A glass guard stands on our grill, and this bracket holds its right rear corner, where two panes meet. Zero is the top edge of the housing's food wall: x outward, z up, y from the grill's front.

- Side pane: 5 mm thick, centred on x 17, lower edge at z 4, ending in a point at y 323.
- Curved pane: 4 mm thick, 1.85 kg, lying on the side pane's rim and reaching x 18.5. Its lower inner edge is at y 323, z 4, and from there it leans 25° towards the front. Two such corners share its weight, at most about 9 N each.
- Fixing point: an M4 rivet nut in the food wall at y 313, z −6.5, its head 9 mm across and 0.8 mm proud.

The housing's top is flat, 65 mm wide, and ends at y 345. Cut glass varies, so leave about 0.5 mm. Hot rollers turn just below; fat and wet cloths reach everything. 3,000 a year.

Glass needs a seat without bare metal, and this corner has slots in two directions, so I mould it in glass-filled nylon, PA6-GF30. The mould opens along the curved pane's 25° lean. Both slots then come free without slides, and only the screw hole needs a side core. Draft is 0.6°.

A 4 mm foot, 42 mm long, lies on the housing and brings the glass to z 4. A tab reaches 12 mm down the food wall. It is 3.2 mm thick and bears on the rivet nut's head, so one screw holds the bracket.

Behind the curved pane stands a leaning backrest, 4 mm thick and 36 mm high, which takes the pane's outward push. A cheek supports the side pane from outside. Inside both panes an angled rib only 12 mm high keeps them from slipping in and hides little of the food. The side pane's slot leaves 0.5 mm in all, the curved pane's about 0.5 mm on each face.

How warm the nylon gets beside the rollers is to be tested.

The part in FreeCAD (millimetres):

```python
"""Right rear bracket. A cheek and a leaning backrest outside the two panes, and a low angled rib inside them.

x and z count from the top edge of the food wall, y from the bracket's front end, 292 mm behind the grill's front.
"""

import math

import FreeCAD as App
import Part
from FreeCAD import Vector

NOSE_D = 30
WIDE = 5
RIVET_HEAD = 0.8
PANE_X, SIDE_T, CURVED_T = 17, 5, 4
PANE_PLAY = 0.5
GUARD_FOOT_Y = 323
GUARD_LEAN = 25
BRACKET_T, BRACKET_L, BRACKET_DROP, BRACKET_SCREW = 4, 42, 12, 6.5
POST_W, POST_H, BACKREST_H, RIB_H = 14, 41, 36, 12
DRAFT = 0.6
BRACKET_Y = (NOSE_D, GUARD_FOOT_Y - 31)


def prism(points, direction):
    """Extrude the polygon through the points."""
    corners = [Vector(*point) for point in points]
    return Part.Face(Part.makePolygon(corners + corners[:1])).extrude(Vector(*direction))


def drafted(x, y, width, length, height):
    """A block that stands on z = 0, or hangs from it, and narrows by the draft on all four sides."""
    inset = abs(height) * math.tan(math.radians(DRAFT))
    across = prism(
        [(x, y, 0), (x + width, y, 0), (x + width - inset, y, height), (x + inset, y, height)],
        (0, length, 0),
    )
    along = prism(
        [(x, y, 0), (x, y + length, 0), (x, y + length - inset, height), (x, y + inset, height)],
        (width, 0, 0),
    )
    return across.common(along)


def trim(body, origin, normal):
    """Cut away all of the body that lies beyond a plane, on the side its normal points to."""
    beyond = Part.makeBox(300, 300, 150, Vector(-150, -150, 0))
    beyond.Placement = App.Placement(Vector(*origin), App.Rotation(Vector(0, 0, 1), Vector(*normal)))
    return body.cut(beyond)


def bracket_foot():
    """A plate on the housing's top, with a tab down its wall that the screw draws onto the head of a rivet nut."""
    slope = BRACKET_DROP / math.tan(math.radians(89 - GUARD_LEAN))  # sides sloped to leave the mould
    tab = prism(
        [(0, 0, 0), (0, slope, -BRACKET_DROP), (0, BRACKET_L - slope, -BRACKET_DROP), (0, BRACKET_L, 0)],
        (-BRACKET_T, 0, 0),
    )
    corners = [
        edge
        for edge in tab.Edges
        if edge.BoundBox.ZMax < -BRACKET_DROP + 0.01 and edge.BoundBox.YLength < 0.01
    ]
    tab = tab.makeFillet(14, corners)
    screw = Part.makeCylinder(
        WIDE / 2, BRACKET_T, Vector(-BRACKET_T, BRACKET_L / 2, -BRACKET_SCREW), Vector(1, 0, 0)
    )
    plate = drafted(-BRACKET_T, 0, BRACKET_T + PANE_X + POST_W / 2, BRACKET_L, BRACKET_T)
    foot = drafted(-BRACKET_T, 0, BRACKET_T - RIVET_HEAD, BRACKET_L, -BRACKET_DROP)
    foot = foot.common(tab.cut(screw)).fuse(plate).removeSplitter()
    root = Vector(-RIVET_HEAD, BRACKET_L / 2, 0)
    inner_edge = min(foot.Edges, key=lambda edge: (edge.CenterOfMass - root).Length)
    return foot.makeFillet(1, [inner_edge])


outer, slot, foot_y = PANE_X + POST_W / 2, (SIDE_T + PANE_PLAY) / 2, GUARD_FOOT_Y - BRACKET_Y[1]
lean = App.Placement(Vector(0, foot_y, BRACKET_T), App.Rotation(Vector(1, 0, 0), GUARD_LEAN))
rest_y, sunk = CURVED_T + PANE_PLAY, 8

# the arc leaves the top edge tangentially and ends 11 mm lower, at x = 0
arc_r = (PANE_X**2 + 11**2) / (2 * 11)
half_turn = math.atan2(11, PANE_X)
arc_start = Vector(PANE_X, 0, BACKREST_H)
arc_middle = Vector(
    PANE_X - arc_r * math.sin(half_turn), 0, BACKREST_H - arc_r * (1 - math.cos(half_turn))
)
arc_end = Vector(0, 0, BACKREST_H - 11)
sides = Part.makePolygon([
    arc_end,
    Vector(-3.5, 0, 0),
    Vector(-3.5, 0, -sunk),
    Vector(outer, 0, -sunk),
    Vector(outer, 0, BACKREST_H),
    arc_start,
])
arc = Part.Arc(arc_start, arc_middle, arc_end).toShape()
outline = Part.Face(Part.Wire([arc] + sides.Edges)).extrude(Vector(0, BRACKET_L, 0))

backrest = drafted(-BRACKET_T, rest_y, outer + BRACKET_T - 1, BRACKET_T, BACKREST_H + sunk)
backrest = backrest.translated(Vector(0, 0, -sunk)).common(outline)
backrest.Placement = lean

# the plane of the backrest's drafted rear face
behind = lean.multVec(Vector(0, rest_y + BRACKET_T, -sunk))
behind_angle = math.radians(GUARD_LEAN + DRAFT)

# an L in plan, its inner corner rounded more and more toward the top by the draft
inner_x, inner_y = PANE_X - slot - 3, -3.5
inset = BACKREST_H * math.tan(math.radians(DRAFT))
rib = drafted(0, -27, PANE_X - slot, 26.5, BACKREST_H).cut([
    prism(
        [
            (-1, inner_y, 0),
            (inner_x, inner_y, 0),
            (inner_x + inset, inner_y, BACKREST_H),
            (-1, inner_y, BACKREST_H),
        ],
        (0, -30, 0),
    ),
    prism(
        [
            (inner_x, -30, 0),
            (inner_x, inner_y, 0),
            (inner_x, inner_y + inset, BACKREST_H),
            (inner_x, -30, BACKREST_H),
        ],
        (-20, 0, 0),
    ),
    Part.makeCone(0, inset, BACKREST_H, Vector(inner_x, inner_y, 0), Vector(0, 0, 1), 90),
])
rib.Placement = lean.multiply(App.Placement(Vector(0, 0, -1), App.Rotation()))
rib = trim(rib, (0, 0, RIB_H + BRACKET_T), (0, 0, 1))
rib = trim(rib, (0, 4, BRACKET_T), (0, -2, 1))
rib = trim(rib, (0.5, 0, BRACKET_T), (-4, 0, 1))

bracket = drafted(PANE_X + slot, 0, outer - PANE_X - slot, BRACKET_L, POST_H)
bracket = trim(bracket, (0, 1, BRACKET_T), (0, -9, 5))
bracket = trim(bracket, lean.multVec(Vector(0, 0, BACKREST_H)), lean.Rotation.multVec(Vector(0, 0, 1)))
bracket = bracket.fuse(backrest).fuse(rib)
bracket = trim(bracket, (0, 0, 1), (0, 0, -1))
bracket = bracket.fuse(bracket_foot()).removeSplitter()
bracket = trim(bracket, behind, (0, math.cos(behind_angle), math.sin(behind_angle)))

result = bracket.removeSplitter()
Part.show(result)
```
